Outboard half of a toy robot's left shin and foot. It houses a wheel drive and carries the robot. Positions are from the floor under the knee; an inboard half closes it on a flat joint.

- Knee: 7 mm axle, 88 mm up; the thigh's 17.6 mm cheek turns outside it, from 11.9 mm outboard.
- Link eye: 4.1 mm bore, 5 mm long, 8.5 mm forward, 84.5 mm up, centred 2.5 mm inboard of the joint; up to 220 N.
- Gearbox: 3 mm pegs 14 mm forward / 15.5 up and 20 back / 28.3 up, with shoulders 11.1 mm outboard; their spacing scatters by 0.3 mm.
- Wheels: 22 mm, axle 24.6 mm back, tread out to 14.5 mm.
- Toe roller: 10 x 14 mm on a 2 mm pin, 32 mm long, 30 mm forward, 5 mm up.
- Ankle cap: 20.4 mm disc, cemented on 10 mm back / 32 up, 21.6 mm outboard, with a 4.4 mm stem 3 mm long.
- Three 2.2 x 6.5 mm tapping screws from the inboard half: 32.5 mm forward / 14.5 up, 6 forward / 47 up and 10 back / 32 up.
- Two 0.8 mm wires come down from the knee.
- A hard start must not topple the robot backward.
- A child's 20 N at the sole; 200,000 a year.

I make shin and foot one ABS moulding, since a joint at the ankle would only add play under the whole robot. The wall is 1.6 mm, with two ribs across the shin and two across the foot.

The gearbox must sit square without forcing. Its rear peg goes into a round 3.15 mm socket; the front one gets a slot that gives 0.3 mm either way and only stops it turning.

The link turns on a 4 mm pin moulded into this half. It reaches 7.2 mm over the joint into the other half, so it is held at both ends, and 220 N bends it to about 26 MPa. Held at one end only, it would break.

The sole stays 2 mm off the floor, with windows for wheel and roller. A skid at the heel hangs 0.5 mm off the floor and catches the boot after about 2° of tipping. Slotted tabs on the shin's ribs hold the wires away from the drive.

The part in CadQuery (millimetres):

```python
"""Boot outer left, drawn as it lies in its mould: X is back, Y up and Z outboard, from the floor under the knee.
The flat joint, here called the seam, is the XY plane."""

import math
import cadquery as cq

WALL = 1.5
SEAM = 0.1  # each rim stands back so far; the halves bear on their bosses
DRAFT = math.tan(math.radians(1.5))
RIB_DRAFT = math.tan(math.radians(0.7))
PIN_DRAFT = math.tan(math.radians(0.55))
SHUT_DRAFT = math.tan(math.radians(3.5))  # on the edges of windows, where the mould's halves shut on each other
RIB = 1.1
PLAY = 0.1  # a side, where mouldings run or slip
SMOOTH = math.inf  # a corner that is blended away altogether


def turned(point, degrees):
    c, s = math.cos(math.radians(degrees)), math.sin(math.radians(degrees))
    return point[0] * c - point[1] * s, point[0] * s + point[1] * c


def oblong(x0, x1, y0, y1):
    return [(x0, y0), (x1, y0), (x1, y1), (x0, y1)]


def bar(a, b, width):
    """The outline of a strip from a to b."""
    n = cq.Vector(b[1] - a[1], a[0] - b[0]).normalized() * (width / 2)
    return [(p[0] + s * n.x, p[1] + s * n.y) for p, s in ((a, 1), (b, 1), (b, -1), (a, -1))]


KNEE_Z = 88
PILOT = 1.8
PILOT_DEEP = 17
BOSS = 4.5
SLEEVE = 7
SPIGOT = 1
LINK_PIN = 4
LINK_AT = (-8.5, -3.5)
LEAD_IN = 0.3
LINK_Z = -2.5
LINK_EYE = 6.4
EYE_LONG = 5
CHEEK_D = 17.6
CHEEK_Z = 11.9
SHIN = [(20, -10.5, 34, 14, (-3, 18.5), (16, 19)), (32, -11, 35.5, 15, (-4, 20), (16, 21)), (44, -12.5, 35, 14.5, (-6.5, 18.7), (14, 21.7)), (60, -13.8, 27.5, 12, (-10, 15.3), (9, 19)),
        (72, -17, 18.5, 13, (-13, 15.7), (3, 16.8)), (80.5, -19.8, 13, 12.8, (-16, 15.7), (0, 16)), (84, -17.6, 10.5, 10.5, (-14.6, 13.2), (0, 13.7))]
FOOT = [(-42, 7, 13.5, 7, 10, 5), (-41.3, 3, 19.5, 14.5, 10, 11), (-36.5, 2, 23.5, 21, 9.5, 14), (-26, 2, 29, 24.8, 9.5, 15.5), (-12, 2, 33, 25.2, 9.5, 16), (8, 2, 30, 24.3, 9, 17), (28, 2, 27, 23.6, 9, 17), (37, 2, 24.5, 19.5, 9, 14), (38.5, 4, 21, 11, 10, 8)]
INSTEP, INSTEP_HALF = [(-19.5, 29), (-9, 29), (-9, 42), (-14.5, 41), (-18.6, 36.5)], 8.6
BAND = [(-29.5, 31), (-25.5, 24), (-18, 17.5), (-10, 16.5), (-4, 15), (0, 11), (2, 6.5), (33, 6.5), (35, 9), (35, 17.5), (32, 15), (6, 15), (3, 17.5), (-2, 20), (-8, 21), (-15, 22), (-20.5, 26), (-24.5, 33)]
WELT = [(3.6, 4.6), (34.5, 4.6), (34.5, 6.9), (2.6, 6.9)]  # the ledge under the band, along the heel
KNUCKLE, KNUCKLE_HALF = [(-13.7, 81), (7.8, 81), (7.8, 90), (3.5, 94.5), (-10.5, 92.5), (-13.7, 89.5)], 8.5
KNEE_BORE, KNEE_TUBE, KNEE_WIRE = SLEEVE + 0.15, 9.3, 5.5  # a tube through the knuckle bears on the axle and keeps it from the wires behind
ANKLE = (10, 32)
ANKLE_D = 24
ANKLE_TOP = 21.6
BOOT_SCREWS = [(-32.5, 14.5), (-6, 47)]
BOOT_WALL = 1.6  # shin and foot carry the robot
SHIN_RIBS = (54, 68)
FOOT_RIBS = (-20, 3)
SHIN_FORKS = list(zip((2.5, 4.5), SHIN_RIBS))
FORK_SLOT = 1
WHEEL_WINDOW, ROLLER_WINDOW = 9.1, 5.4  # half their length, at their narrow ends
SKID, SKID_HALF = oblong(35, 37.4, 0.5, 3.4), 7  # under the heel, it catches a hard start after 2 degrees and takes the weight off the wheels
MODULE = 0.5
PINION_TEETH = 10
WHEEL_TEETH = 26
CENTRES = MODULE * (PINION_TEETH + WHEEL_TEETH) / 2
WHEEL_D = 22
WHEEL_Z = 11.3
WHEEL_WIDE = 3.2
SHAFT = 2
CROWN_X, AXLE_ANGLE = 16.8, -30
CROWN_AT = (CROWN_X, WHEEL_D / 2 - turned((CENTRES, 0), AXLE_ANGLE)[1])
AXLE_AT = tuple(a + b for a, b in zip(CROWN_AT, turned((CENTRES, 0), AXLE_ANGLE)))
CASE_PEGS = [(-14, 15.5), (20, 28.3)]
CASE_PEG = 3
CASE_PAD = 11.1
CASE_SOCKET, CASE_FIT, CASE_SLIDE = 5.4, 0.15, 0.3  # the rear peg locates the gearbox; the front one only keeps it from turning, and may lie so far either way in its slot
ROLLER_X, ROLLER_D, ROLLER_WIDE, ROLLER_PIN = -30, 10, 14, 32
SEWING_SCALE = 2000  # faces are sewn so many times smaller, which closes gaps of up to 0.002


def spans(points, rounds, across):
    """A polyline as straights and blends, each by its control points."""
    last, rounds = len(points) - 1, [0, *rounds, 0]

    def touch(k, other):
        way = points[other] - points[k]
        if rounds[k] != SMOOTH:
            return points[k] + way * min(rounds[k] / way.Length, 0.3)
        if 0 < other < last:
            return points[k] + way * 0.5
        return points[k] + way * ((0.6 - points[k].z) / way.z if across else 0.85)

    out = []
    for k in range(last):
        if rounds[k]:
            out.append([touch(k, k - 1), points[k], touch(k, k + 1)])
        if not rounds[k] == rounds[k + 1] == SMOOTH:
            out.append([touch(k, k + 1), touch(k + 1, k)])
    return out


def shrunk(cage, wall):
    """The cage with every facet and both ends moved in by wall."""
    rows, columns = len(cage), len(cage[0])
    facets = {(i, j): (cage[i + 1][j + 1] - cage[i][j]).cross(cage[i + 1][j] - cage[i][j + 1]) for i in range(rows - 1) for j in range(columns - 1)}
    outward = math.copysign(1, sum(n.z for n in facets.values()))
    ends = {}
    for i, inside in ((0, 1), (rows - 1, rows - 2)):
        n = (cage[i][-1] - cage[i][0]).cross(cage[i][columns // 2] - cage[i][0]).normalized()
        ends[i] = n if n.dot(sum(cage[i], cq.Vector()) - sum(cage[inside], cq.Vector())) > 0 else n * -1

    def moved(i, j):
        normals = [facets[k].normalized() * outward for k in ((i - 1, j - 1), (i - 1, j), (i, j - 1), (i, j)) if k in facets]
        planes = [(n, -wall, 1) for n in normals] + [(cq.Vector(0, 0, 1), 0, 1e6)] * (j in (0, columns - 1)) + [(ends.get(i), -wall, 1e6)] * (i in ends)
        a, b, c = (sum((n * (n.dot(e) * weight) for n, _, weight in planes), e * 0.03) for e in (cq.Vector(1, 0, 0), cq.Vector(0, 1, 0), cq.Vector(0, 0, 1)))
        want = sum((n * (d * weight) for n, d, weight in planes), cq.Vector())
        point = cage[i][j] + cq.Vector(want.dot(b.cross(c)), want.dot(c.cross(a)), want.dot(a.cross(b))) * (1 / a.dot(b.cross(c)))
        return point - ends[i] * (ends[i].dot(point - cage[i][0]) + wall) if i in ends else point

    return [[moved(i, j) for j in range(columns)] for i in range(rows)]


def patch(net):
    """The Bezier surface of a net of two or three control points each way."""
    if len(net) == 3 and len(net[0]) == 3:
        steps = [((1 - t) ** 2, 2 * t * (1 - t), t**2) for t in (k / 16 for k in range(17))]
        points = [[sum((p * (a * b) for line, a in zip(net, u) for p, b in zip(line, v)), cq.Vector()) for v in steps] for u in steps]
        return cq.Face.makeSplineApprox(points, tol=1e-4, minDeg=3, maxDeg=8)
    rims = net if len(net) == 2 else zip(*net)
    return cq.Face.makeRuledSurface(*(cq.Edge.makeBezier(list(rim)) for rim in rims))


def skin(sections, corners, bends, wall=0.0, along="Y", past=2.0):
    """A half body through sections (place, [(across, height), ...]) that run from rim to rim. Corners of the sections and bends between them
    are blended over the lengths given. Flanks and ends get their draft; the body reaches past the seam, and with wall it is the room inside."""
    cage = []
    for i, (place, points) in enumerate(sections):
        middle, lean = (points[0][0] + points[-1][0]) / 2, DRAFT * ((i == 0) - (i == len(sections) - 1))
        row = [(a - DRAFT * h * max(-1, min(1, (a - middle) / 2)), place + lean * h, h) for a, h in points]
        cage.append([cq.Vector(a, b, h) if along == "Y" else cq.Vector(b, a, h) for a, b, h in row])
    cage = shrunk(cage, wall) if wall else cage
    for row in cage:
        for rim, near in ((0, 1), (-1, -2)):
            row[rim] += (row[rim] - row[near]) * ((past + row[rim].z) / (row[near].z - row[rim].z))
    across = [spans(row, corners, True) for row in cage]
    nets = [list(zip(*(spans(line, bends, False) for line in zip(*strip)))) for strip in zip(*across)]
    faces = [patch(net) for strip in nets for net in strip]
    caps, closers = [], []
    for k in (0, -1):
        closers.append(cq.Edge.makeLine(nets[0][k][0][k], nets[-1][k][-1][k]))
        caps.append([cq.Edge.makeBezier([line[k] for line in strip[k]]) for strip in nets] + closers[-1:])
    caps.append([cq.Edge.makeBezier(list(net[k])) for k in (0, -1) for net in nets[k]] + closers)
    faces += [cq.Face.makeFromWires(cq.Wire.assembleEdges(edges)) for edges in caps]
    sewn = cq.Shell.makeShell([face.scale(1 / SEWING_SCALE) for face in faces])
    return cq.Solid.makeSolid(sewn.scale(SEWING_SCALE)).fix()


def grown(points, by):
    """A polygon with its sides moved out."""
    flat = [cq.Vector(p[0], p[1]) for p in points]
    turn = math.copysign(1, sum(a.cross(b).z for a, b in zip(flat, flat[1:] + flat[:1])))
    normals = [cq.Vector((b - a).y, -(b - a).x).normalized() * turn for a, b in zip(flat, flat[1:] + flat[:1])]
    return [p + (m + n) * (by / (1 + m.dot(n))) for p, m, n in zip(flat, normals[-1:] + normals, normals)]


def ring(points, z, by=0.0, radius=0.0):
    wire = cq.Wire.makePolygon([cq.Vector(p.x, p.y, z) for p in grown(points, by)], close=True)
    return wire.fillet2D(radius, wire.Vertices()) if radius else wire


def prism(points, z0, z1, by=0.0, draft=DRAFT, radius=0.0):
    """An outline at z0, drawn to z1 and narrowing by its draft."""
    return cq.Solid.makeLoft([ring(points, z0, by, radius), ring(points, z1, by - draft * abs(z1 - z0), radius)], True)


def post(at, d, z0, z1, draft=RIB_DRAFT):
    """A round post or hole, d across at z0 and narrowing toward z1."""
    base, height = cq.Plane((*at, z0), (0.6, 0.8, 0), (0, 0, z1 - z0)), abs(z1 - z0)
    return cq.Solid.makeCone(d / 2, d / 2 - draft * height, height).moved(base.location)


def lathed(profile, at):
    """A profile (radius, height) revolved about an upright axis."""
    return cq.Workplane(cq.Plane((*at, 0), (0.6, 0.8, 0), (0.8, -0.6, 0))).polyline(profile).close().revolve(360, (0, 0, 0), (0, 1, 0)).val()


def level(body, at):
    """The height of a body's surface over a point of the seam."""
    x, y = at[0] + 0.001, at[1] + 0.001
    line = cq.Edge.makeLine(cq.Vector(x, y, -5), cq.Vector(x, y, 60))
    return max((v.toTuple()[2] for v in line.intersect(body).Vertices()), default=0)


def beyond():
    """All that lies across the seam."""
    return cq.Solid.makeBox(400, 400, 100, cq.Vector(-200, -200, SEAM - 100))


def slot(a, b, wide, z0, z1, draft):
    """A long hole from a to b, wide across at z0 and narrowing toward z1."""
    middle, run = (a + b) * 0.5, b - a
    outline, less = oblong(-run.Length / 2 - wide / 2, run.Length / 2 + wide / 2, -wide / 2, wide / 2), draft * abs(z1 - z0)
    place = cq.Location(middle, cq.Vector(0, 0, 1), math.degrees(math.atan2(run.y, run.x)))
    return cq.Solid.makeLoft([ring(outline, z, by, wide / 2 + by - 0.02).moved(place) for z, by in ((z0, 0), (z1, -less))], True)


REACH = 40  # bosses and ribs run on until they meet the wall


def hollow(rooms, inside):
    """What is taken from a half body: all across the seam, and its rooms less the bosses and ribs in them."""
    return beyond().fuse(*rooms).cut(*inside)


def boss(at, start=-SPIGOT, d=BOSS):
    return post(at, d, start, REACH, -RIB_DRAFT)


def rib(points, start=SEAM):
    return prism(points, start, REACH, draft=-RIB_DRAFT)


COVE = [(-0.1, 0.9), (0.2, 0.2), (0.9, -0.1)]  # a fillet's section, from inside the rib to inside the wall: out from the flank, in from the wall
COVE_REACH = COVE[-1][0] - 0.05


def cove(room, flank):
    """The space inside the fillet between a rib's flank (a plane, its Y away from the seam) and the wall of a room."""
    wires = []
    for out, inset in COVE:
        plane = cq.Plane(flank.origin + flank.zDir * out, flank.xDir, flank.zDir)
        cut = room.intersect(cq.Face.makePlane(200, 200, plane.origin, plane.zDir))
        wall = cq.Wire.assembleEdges([edge for edge in cut.Edges() if plane.toLocalCoords(edge.positionAt(0.5)).y > -1.9])
        points = [plane.toLocalCoords(p) for p in wall.positions([k / 60 for k in range(61)])]
        points = points if points[0].x < points[-1].x else points[::-1]
        middle, half, high = (points[0].x + points[-1].x) / 2, (points[-1].x - points[0].x) / 2, max(p.y for p in points)
        points = [plane.toWorldCoords((middle + (p.x - middle) * (1 - inset / half), p.y * (1 - inset / high))) for p in points]
        wires.append(cq.Wire.assembleEdges([cq.Edge.makeSpline(points, parameters=[float(k) for k in range(61)]), cq.Edge.makeLine(points[-1], points[0])]))
    return cq.Solid.makeLoft(wires)


def cross_rib(room, y, start, span=(-REACH, REACH), thick=RIB):
    """A rib across a room, from y to y + thick, with a fillet on both flanks."""
    flanks = [cq.Plane((0, at - way * RIB_DRAFT * start, 0), (-way, 0, 0), (0, way, -RIB_DRAFT)) for at, way in ((y, -1), (y + thick, 1))]
    fillets = rib(oblong(*span, y - COVE_REACH, y + thick + COVE_REACH), start).cut(*(cove(room, flank) for flank in flanks))
    return rib(oblong(*span, y, y + thick), start).fuse(fillets)


def pilot(at, end, start=-SPIGOT):
    return post(at, PILOT, start - 0.5, min(end, start + PILOT_DEEP), PIN_DRAFT)


def shin_form(wall=0.0):
    sections = [(y, [(front, 0), (front + 0.6, facet), edge, calf, (back - 1.5, 0.72 * calf[1]), (back, 0)]) for y, front, back, facet, edge, calf in SHIN]
    return skin(sections, [0.6, 0.6, SMOOTH, SMOOTH], [SMOOTH] * 4 + [0.4], wall)


def foot_form(wall=0.0):
    sections = [(x, [(sole, 0), (sole, 0.86 * half), (belly, half), (belly + 0.72 * (top - belly), (half + deck) / 2 + 1), (top - 0.3, 0.62 * deck), (top, 0)]) for x, sole, top, half, belly, deck in FOOT]
    return skin(sections, [1.5, 2, SMOOTH, SMOOTH], [SMOOTH] * (len(FOOT) - 2), wall, along="X")


STEM, STEM_LONG = 4.4, 3  # centres the ankle's cap while its cement sets


def stem_hole(at, top):
    return lathed([(0, top - STEM_LONG - 0.3), (STEM / 2 + PLAY - 0.03, top - STEM_LONG - 0.3), (STEM / 2 + PLAY, top - 0.4), (STEM / 2 + 0.6, top + 0.2), (0, top + 0.2)], at)


def wire_forks(places):
    """Tabs on the ribs that reach past the seam."""
    return [rib(oblong(x - 2, x + 2, y + PLAY, y + RIB), -1.8) for x, y in places]


def fork_slots(places):
    return [prism(oblong(x - FORK_SLOT / 2, x + FORK_SLOT / 2, y - 1, y + RIB + 1), 1.1, -2.5, draft=-0.06) for x, y in places]


LINK_FOOT = (LINK_AT[0], KNEE_Z + LINK_AT[1])
ROLLER_AT = (ROLLER_X, ROLLER_D / 2)


def boot_notches():
    """Windows for the wheels and the roller, and the way for the wires."""

    def notch(outline, deep):
        return prism(outline, deep, -1, draft=-SHUT_DRAFT)

    def window(x, half, deep):
        return notch(oblong(x - half, x + half, 0, 4.5), deep)

    return [window(AXLE_AT[0], WHEEL_WINDOW, WHEEL_Z + WHEEL_WIDE + 0.6), window(ROLLER_X, ROLLER_WINDOW, ROLLER_WIDE / 2 + 0.2),
            notch(oblong(KNEE_WIRE - 2.2, KNEE_WIRE + 1, 89.6, 96), 1.4)]


def knee_scallop(grow=0.0):
    return post((0, KNEE_Z), CHEEK_D + 0.8 + 2 * grow, CHEEK_Z - 0.2 - grow, 22, -0.1)


def case_sockets(d, z0, z1, draft):
    """For the gearbox's pegs: a slot at the front, which points at the round one at the rear; z1 is for each of them."""
    front, rear = (cq.Vector(*peg) for peg in CASE_PEGS)
    slide = (rear - front).normalized() * CASE_SLIDE
    return [slot(front - slide, front + slide, d, z0, z1[0], draft), post(CASE_PEGS[1], d, z0, z1[1], draft)]


def group(shapes):
    return cq.Workplane().add(list(shapes))


def make_boot_outer_left():
    foot, foot_room = foot_form(), foot_form(BOOT_WALL)
    shin, shin_room = shin_form(), shin_form(BOOT_WALL)
    boot = (
        cq.Workplane(obj=foot)
        .union(group([foot_form(-0.3).intersect(prism(BAND, -1.8, 27, draft=0.01))]))
        .union(group([foot_form(-0.9).intersect(prism(WELT, 8, 27, draft=0.01))]))
        .union(group([shin.cut(knee_scallop())]))
        .union(group([prism(KNUCKLE, -1.7, KNUCKLE_HALF, radius=2), prism(INSTEP, -1.6, INSTEP_HALF, radius=1.5), post(ANKLE, ANKLE_D + 2, 12, ANKLE_TOP, 0.25)]))
        .union(group([post((0, KNEE_Z), 10, 7.5, CHEEK_Z - 0.2), prism(INSTEP, 7, INSTEP_HALF + 2.4, by=-1.2, draft=0.5)]))
        .union(prism(SKID, -1.4, SKID_HALF, radius=0.8))
    )

    rooms = [shin_room, foot_room, prism([(x, y - 3 * (y < 82)) for x, y in KNUCKLE], -1.7, KNUCKLE_HALF - WALL, by=-0.9 * WALL, radius=2 - WALL),
             prism([(x + 4 * (x > -10), y - 4 * (y < 30)) for x, y in INSTEP], -1.6, INSTEP_HALF - WALL, by=-WALL), post(ANKLE, ANKLE_D - 3 - 2 * WALL, 10, ANKLE_TOP - WALL, 0.1)]
    inside = [*(boss(at) for at in (*BOOT_SCREWS, ANKLE)), boss(ANKLE, ANKLE_TOP - STEM_LONG - 2, SLEEVE), *wire_forks(SHIN_FORKS)]
    eye = LINK_Z + EYE_LONG / 2 + 2 * PLAY  # the link's eye lies between two bosses, which a web ties to the wall and to the knee's tube
    sockets = [*case_sockets(CASE_SOCKET, CASE_PAD + PLAY, [REACH] * 2, -RIB_DRAFT), boss(ROLLER_AT, ROLLER_WIDE / 2 + 0.2, 4.8), knee_scallop(WALL),
               boss(LINK_FOOT, eye, LINK_EYE), rib(bar((-14, LINK_FOOT[1]), (-4, LINK_FOOT[1] + 1), 2.4), eye + PLAY), rib(oblong(-3, 3.2, KNEE_Z + 3, 95), 2 * SEAM)]
    quarter = cq.Location(cq.Vector(0, 0, 0), cq.Vector(0, 0, 1), 90)
    ribs = [*(cross_rib(shin_room, y, 6) for y in SHIN_RIBS), *(cross_rib(foot_room.moved(quarter), x, 13.5, (-21, 0)).moved(quarter.inverse) for x in FOOT_RIBS)]
    boot = boot.cut(group([hollow(rooms, [*inside, *sockets, *ribs])])).cut(group(boot_notches()))

    boot = boot.union(post((0, KNEE_Z), KNEE_TUBE, SEAM, 8, -RIB_DRAFT))
    holes = [*(pilot(at, 13) for at in (*BOOT_SCREWS, ANKLE)), stem_hole(ANKLE, ANKLE_TOP), *fork_slots(SHIN_FORKS)]
    boot = boot.cut(group([*holes, post((0, KNEE_Z), KNEE_BORE, 0, 14, -RIB_DRAFT)]))
    floors = [max(level(form, at) for form in (foot, shin)) - 2 for at in CASE_PEGS]
    boot = boot.cut(group([*case_sockets(CASE_PEG + CASE_FIT, 10, floors, PIN_DRAFT), post(ROLLER_AT, SHAFT + 0.3, 6, ROLLER_PIN / 2 + 3 * PLAY, PIN_DRAFT)]))

    r, end = LINK_PIN / 2, 1.3 - KNUCKLE_HALF
    boot = boot.union(group([lathed([(0, 1), (r, 1), (r - 0.07, end + LEAD_IN), (r - 0.07 - LEAD_IN, end), (0, end)], LINK_FOOT)]))  # the link's lower pin
    return boot.cut(post(LINK_FOOT, PILOT, end - 0.5, KNUCKLE_HALF - WALL, PIN_DRAFT))  # it cores the boss


result = make_boot_outer_left()
```
